One piece in a telescope eyepiece has two jobs: it clamps the front lens, and it gives the view a crisp round edge. Measure forwards, away from the eye, from the circle where it touches the lens.

The lens is 22 mm across, with 20 mm to stay clear. The cell around it has an M24 × 0.75 internal thread and ends 5 mm in front of the contact circle. The image lies about 11 mm in front of it, and only its central 15 mm is to be seen. The surrounding tube has a 29.25 mm bore, with 40 mm free ahead.

It should be tightened with the fingers, must press on the glass and not on the cell, and must not glint. There are no loads beyond the clamping. Production is 500 a year.

An edge looks sharp only if it lies in the image, so the 15 mm opening is a 1 mm thick wall between 10.5 and 11.5 mm from the lens. Behind it the bore is 20 mm, which leaves the lens's clear width free.

The M24 thread and its relief take up the first 7 mm. The cell ends at 5 mm, so the head stays 2 mm away from it and all the clamping goes to the glass. The head is 25 mm across and knurled, for tightening by finger before the cell goes into its tube; it passes the 29.25 mm bore easily.

It is turned from C360 brass tube: bored, threaded and knurled in the lathe, then parted off. The wall is 1.5 mm at the thread's relief. Black paint stops reflections.

CAD program (OpenSCAD, mm):

```openscad
// Field stop. z = 0 is the circle where it touches the lens; +z points to the eye, so forwards is -z.

$fn = 96;

FINE = 0.75;
LENS_M = 24;
ACHROMAT_CLEAR = 20;
FIELD_D = 15;
FIELD_STOP_L = 11.5;
FIELD_STOP_THREAD = 7;
FIELD_STOP_D = 25;
RELIEF = 1.5;

module stop() {
    lead_in = 0.6 * FINE;
    relief_r = (LENS_M - 1.4 * FINE) / 2;

    rotate_extrude()
        polygon([
            [FIELD_D / 2, -FIELD_STOP_L],
            [FIELD_STOP_D / 2, -FIELD_STOP_L],  // knurled
            [FIELD_STOP_D / 2, -FIELD_STOP_THREAD],
            // The thread at its major diameter, with lead-in and relief.
            [relief_r, -FIELD_STOP_THREAD],
            [relief_r, RELIEF - FIELD_STOP_THREAD],
            [LENS_M / 2, RELIEF - FIELD_STOP_THREAD],
            [LENS_M / 2, -lead_in],
            [LENS_M / 2 - lead_in, 0],
            [ACHROMAT_CLEAR / 2, 0],
            [ACHROMAT_CLEAR / 2, 1 - FIELD_STOP_L],
            [FIELD_D / 2, 1 - FIELD_STOP_L],
        ]);
}

stop();
```
